The last wheel of a small servo turns the joint, drives the position sensor and stops the travel. Heights are along its axis from the case's middle.

- Drive: 8-tooth pinion, module 0.4, shift +0.4, at 7.65 mm centres, teeth from z 7.9 to 12.2; reduction 3.75:1.
- Sensor shaft: 2 mm with a 0.3 mm flat, D-shaped from z 8.3 to 11.3. It also supports the gear from below.
- Upper bearing: 5.08 mm bore, z 12.3 to 15.6.
- Stop: a fixed rib, 134° wide, fills the ring from 3.7 to 5.6 mm radius between z 12.3 and 14.6. Travel should be a little over 180°.
- Hub: its bore takes the shaft from z 15.8 to 19.1. It must not turn on the shaft, and is held by an M2 × 5 screw whose head seats at z 20.

Stall torque is 0.29 N m, and a forced joint puts in 0.45 N m before the hub slips. Make 60,000 a year.

At 0.45 N m a tooth carries 0.45 / 0.006 = 75 N. On 3.8 mm of face at module 0.4, with a form factor of 0.3, that is about 165 MPa: steel, not plastic. At this volume 42CrMo4 powder is moulded and sintered, which forms teeth, shaft and lug in one piece.

The reduction asks for 30 teeth. Standard centres would be 7.6 mm, so a profile shift of −0.28, smaller than the pinion's +0.4, fills the given 7.65. A ring-shaped recess 2.4 mm deep leaves a 1.4 mm web and evens out the sections for sintering.

The shaft is 5 mm in the bearing, then a 3.6 mm square for the hub up to z 19.1. Its end is drilled 6 mm deep and tapped M2 for 5 mm after sintering.

Below, a D-shaped hole of 2.08 mm takes the sensor's shaft; the slight play leaves room for retaining compound. A lug 40° wide stands on the wheel, so with the 134° rib 186° of travel remain.

The model, in CadQuery:

```python
"""Output gear. Steel, as are the two gears before it: at stall a tooth carries 48 N."""

import math
import cadquery as cq

LEAD_IN = 0.3
DRAFT = 0.52  # degrees
BACKLASH = 0.2  # of a gear pair, in modules
ROOF = 13.6
SERVO_STAGES = ((0.2, 8, 60), (0.3, 10, 41), (0.3, 12, 39), (0.4, 8, 30))  # module, pinion, wheel: 375:1
SERVO_LAYERS = ((0.9, 2.4), (2.9, 4.9), (5.3, 7.9), (8.3, 12.1))  # faces of the four wheels
OUTPUT_SHIFT = -0.28  # of the output wheel, which fills the centres of the stages before it
POT_SHAFT = 2
POT_FLAT = 0.3
POT_PLAY = 0.08  # of the sensor shaft's flatted end in this gear, filled with retaining compound
SHAFT, SHAFT_FLATS, SHAFT_SHOULDER, SHAFT_TOP = 5, 3.6, 15.8, 19.1
SHAFT_THREAD, SHAFT_TAP_DRILL, SHAFT_TAPPED, SHAFT_DRILLED = 2, 1.6, 5, 6  # M2
COLLAR = 7.4
COLLAR_FOOT = SERVO_LAYERS[3][1] + 0.2
STOP_R = 5.3
STOP_LUG = 20
STOP_GROOVE = 1


def level(z):
    return cq.Workplane("XY", origin=(0, 0, z))


def polar(r, a):
    return r * math.cos(a), r * math.sin(a)


def cone(d1, d2, z, height):
    return cq.Workplane(obj=cq.Solid.makeCone(d1 / 2, d2 / 2, height, cq.Vector(0, 0, z)))


def sector(plane, radii, half_angle, turn=90):
    inner, outer = radii
    start, middle, end = (math.radians(turn + a) for a in (-half_angle, 0, half_angle))
    return (
        plane.moveTo(*polar(inner, start))
        .lineTo(*polar(outer, start))
        .threePointArc(polar(outer, middle), polar(outer, end))
        .lineTo(*polar(inner, end))
        .threePointArc(polar(inner, middle), polar(inner, start))
        .close()
    )


def involute(plane, module, count, shift):
    """Outline of a 20 degree spur gear with a tooth on +x."""
    pressure, pitch_r = math.radians(20), module * count / 2
    base_r, root_r = pitch_r * math.cos(pressure), pitch_r - module * (1.25 - shift)
    tip_r = pitch_r + module * (1 + shift)
    mid_r = (base_r + tip_r) / 2

    def inv(a):
        return math.tan(a) - a

    def half(r):
        at_pitch = (math.pi / 2 + 2 * shift * math.tan(pressure) - BACKLASH / 2) / count
        return at_pitch + inv(pressure) - inv(math.acos(base_r / r))

    outline = plane.moveTo(*polar(root_r, -half(base_r)))
    for k in range(count):
        turn = k * 2 * math.pi / count
        if k:
            outline = outline.lineTo(*polar(root_r, turn - half(base_r)))
        outline = (
            outline.lineTo(*polar(base_r, turn - half(base_r)))
            .threePointArc(polar(mid_r, turn - half(mid_r)), polar(tip_r, turn - half(tip_r)))
            .lineTo(*polar(tip_r, turn + half(tip_r)))
            .threePointArc(polar(mid_r, turn + half(mid_r)), polar(base_r, turn + half(base_r)))
            .lineTo(*polar(root_r, turn + half(base_r)))
        )
    return outline.close()


def d_shaft(plane, d):
    """The potentiometer's shaft end with its flat."""
    flat_y = d / 2 - POT_FLAT
    flat_x = math.sqrt((d / 2) ** 2 - flat_y**2)
    return plane.moveTo(flat_x, flat_y).threePointArc((0, -d / 2), (-flat_x, flat_y)).close()


low, top = SERVO_LAYERS[3]
module, _, count = SERVO_STAGES[3]
gear = involute(level(low), module, count, OUTPUT_SHIFT).extrude(top - low)

# Annular pocket, narrowing upwards
depth = top - low - 1.4
narrowing = 2 * depth * math.tan(math.radians(DRAFT))
pocket = cone(8.4, 8.4 - narrowing, low, depth).cut(cone(4.4, 4.4 + narrowing, low, depth))
gear = gear.cut(pocket)

# Collar and round shaft
gear = gear.union(level(top).circle((COLLAR - 0.4) / 2).extrude(COLLAR_FOOT - 0.1 - top))
gear = gear.union(level(top).circle(SHAFT / 2).extrude(SHAFT_SHOULDER - top))

# Shaft end with four flats and a tapered tip
inset = LEAD_IN * math.tan(math.radians(30))
square = (
    level(SHAFT_SHOULDER)
    .rect(SHAFT_FLATS, SHAFT_FLATS)
    .extrude(SHAFT_TOP - LEAD_IN - SHAFT_SHOULDER)
)
square_tip = (
    level(SHAFT_TOP - LEAD_IN)
    .rect(SHAFT_FLATS, SHAFT_FLATS)
    .workplane(offset=LEAD_IN)
    .rect(SHAFT_FLATS - 2 * inset, SHAFT_FLATS - 2 * inset)
    .loft(ruled=True)
)
shaft_end = (
    cq.Workplane("XZ")
    .polyline([
        (0, SHAFT_SHOULDER),
        (SHAFT / 2, SHAFT_SHOULDER),
        (SHAFT / 2, SHAFT_TOP - LEAD_IN),
        (SHAFT / 2 - inset, SHAFT_TOP),
        (0, SHAFT_TOP),
    ])
    .close()
    .revolve(360, (0, 0, 0), (0, 1, 0))
    .intersect(square.union(square_tip))
)
gear = gear.union(shaft_end)

# Stop lug
lug = sector(level(top), (COLLAR / 2 + 0.15, STOP_R), STOP_LUG).extrude(ROOF + STOP_GROOVE - 0.2 - top)
gear = gear.union(lug)

# Socket for the sensor shaft
socket = POT_SHAFT + POT_PLAY
gear = gear.cut(d_shaft(level(low), socket).extrude(3.2))
gear = gear.cut(cone(socket + 2 * LEAD_IN, socket, low, LEAD_IN))

# Tapped hole
result = (
    gear.faces(">Z")
    .workplane(origin=(0, 0, SHAFT_TOP))
    .cboreHole(SHAFT_TAP_DRILL, SHAFT_THREAD, SHAFT_TAPPED, SHAFT_DRILLED)
)
```
